Carries the push from a French press's knob to its filter. Distances run down from the knob's flat underside.

- Knob: M4 brass insert above the datum, tapped 10 mm deep, its mouth countersunk 40° to 5 mm across.
- Sleeve: M4 below a 40° conical seat, which is 5 mm across at 156 mm; its lower face is at 164 mm.
- Filter nut: M4 from 167.5 to 172.5 mm. The plates and screen above it have centre holes down to 4.0 mm.
- Lid guide: 25 mm long, bore 5.5 mm at the top and 5.9 mm at the bottom; the rod slides 124 mm in it.
- Loads: 100 N push. Knob and sleeve are tightened with 1 and 1.2 Nm and must stay put when the nut is undone by hand with 0.5 Nm.
- Hot coffee, food contact, dishwasher. 500,000 a year.

Food contact and dishwashing call for stainless 304. A 5 mm shank slides in the guide with 0.25 to 0.47 mm of play a side. With 124 mm standing free above the lid, it would buckle only at about 950 N (π²EI/4L²), far above the 100 N push.

Both ends step down to M4, which passes a 4.0 mm hole. The shoulders are cones of 20° a side, 156 mm apart, to match the seats. They wedge, which multiplies the seat friction by 2.9, so knob and sleeve hold while the filter nut is undone.

The lower end is 16.5 mm long and reaches through sleeve, filter and nut. The upper end is 9 mm long and stays clear of the bottom of the insert's thread.

Open dies reduce the wire's ends without cutting waste; threads and undercuts are then rolled.

The model, in CadQuery:

```python
"""Rod, with z = 0 at its lower end, 172.5 mm below the knob's flat, and z running up."""

from math import radians, tan
import cadquery as cq

ROD_D, SHANK_L, LOWER_THREAD, UPPER_THREAD = 5, 156, 16.5, 9
THREAD = 4
UNDERCUT_D = 3.1
UNDERCUT_L = 1.2
BLANK_D, CONE_ANGLE = 3.5, 20  # the blank for M4-6g (ISO 965: pitch diameter 3.433 to 3.523), and the shoulders' degrees a side
CONE_SLOPE = 2 * tan(radians(CONE_ANGLE))
CONE_L = (ROD_D - BLANK_D) / CONE_SLOPE
NECK_L = CONE_L + UNDERCUT_L
ROD_L = LOWER_THREAD + SHANK_L + UPPER_THREAD
EDGE_BREAK = 0.4

SHANK_TOP = LOWER_THREAD + SHANK_L

rod = (
    cq.Workplane("XZ")
    .polyline([
        (0, 0),
        (THREAD / 2, 0),
        (THREAD / 2, LOWER_THREAD - NECK_L),
        (UNDERCUT_D / 2, LOWER_THREAD - NECK_L),
        (UNDERCUT_D / 2, LOWER_THREAD - CONE_L),
        (BLANK_D / 2, LOWER_THREAD - CONE_L),
        (ROD_D / 2, LOWER_THREAD),
        (ROD_D / 2, SHANK_TOP),
        (BLANK_D / 2, SHANK_TOP + CONE_L),
        (UNDERCUT_D / 2, SHANK_TOP + CONE_L),
        (UNDERCUT_D / 2, SHANK_TOP + NECK_L),
        (THREAD / 2, SHANK_TOP + NECK_L),
        (THREAD / 2, ROD_L),
        (0, ROD_L),
    ])
    .close()
    .revolve(360, (0, 0, 0), (0, 1, 0))
    .faces("<Z or >Z")
    .edges()
    .chamfer(EDGE_BREAK)
)

result = rod
```
